The back of a small stepper motor needs a cover that also keeps its rear bearing in place. The bearing is plastic and must not be squeezed, or its bore closes on the shaft.

Datum is the motor axis and the outer face of the steel can's floor, on which the cover lies and to which it is joined permanently. The can is 7.0 mm across with two flats 5.8 mm apart.

The part of the bearing outside the floor is a disc 4.16 mm across and 0.2 mm thick. It has two keys, 0.76 mm wide with round ends, which reach 2.68 mm from the axis parallel to the flats. Lugs just inside the floor plane reach 2.5 mm; they push outward on the cover when the rotor does. In a 500 g knock that is 1.2 N.

Keep within 0.3 mm of the floor. The steel reaches 80 °C. 1,000,000 a year.

A flat washer does the whole job, so it is pierced and blanked from DC01 strip. Mild steel takes laser spots on to the can; 3 µm of nickel keeps rust off.

It is 0.2 mm thick, so that the bearing's disc ends flush with it. The outline is 6.5 mm across, cut to the can's own 5.8 mm at the flats, so it adds nothing to the motor's width.

The hole is 4.2 mm, which gives the disc 0.02 mm all round. Two notches, 0.8 mm wide, take the keys with 0.02 mm a side and end 2.8 mm from the axis, clear of the keys' tips. The plate thus stops the bearing from turning but never squeezes its bore.

The lugs overlap the edge of the hole by 2.5 - 2.1 = 0.4 mm. Spread over them, 1.2 N is a light load for the sheet.

The part in FreeCAD (millimetres):

```python
"""Rear plate."""

import math

import FreeCAD as App
import Part
from FreeCAD import Vector

FLATS = 5.8  # across the flats, of the can and of this plate
PLATE_HOLE_R = 2.4
REAR_D, REAR_T = 6.5, 0.2
REAR_HOLE_D, REAR_NOTCH_W = 4.2, 0.8  # two notches key the plate on the bearing


def round_ended_face(x, y, end_x):
    """Face with straight sides at -y and y, and arcs from x out to end_x."""
    edges = [
        Part.LineSegment(Vector(-x, -y, 0), Vector(x, -y, 0)).toShape(),
        Part.Arc(Vector(x, -y, 0), Vector(end_x, 0, 0), Vector(x, y, 0)).toShape(),
        Part.LineSegment(Vector(x, y, 0), Vector(-x, y, 0)).toShape(),
        Part.Arc(Vector(-x, y, 0), Vector(-end_x, 0, 0), Vector(-x, -y, 0)).toShape(),
    ]
    return Part.Face(Part.Wire(edges))


flat_x = math.sqrt((REAR_D / 2) ** 2 - (FLATS / 2) ** 2)
plate = round_ended_face(flat_x, FLATS / 2, REAR_D / 2).extrude(Vector(0, 0, REAR_T))

hole = Part.makeCylinder(REAR_HOLE_D / 2, REAR_T)
notches = round_ended_face(
    PLATE_HOLE_R, REAR_NOTCH_W / 2, PLATE_HOLE_R + REAR_NOTCH_W / 2
).extrude(Vector(0, 0, REAR_T))

result = plate.cut(hole).cut(notches).removeSplitter()
Part.show(result)
```
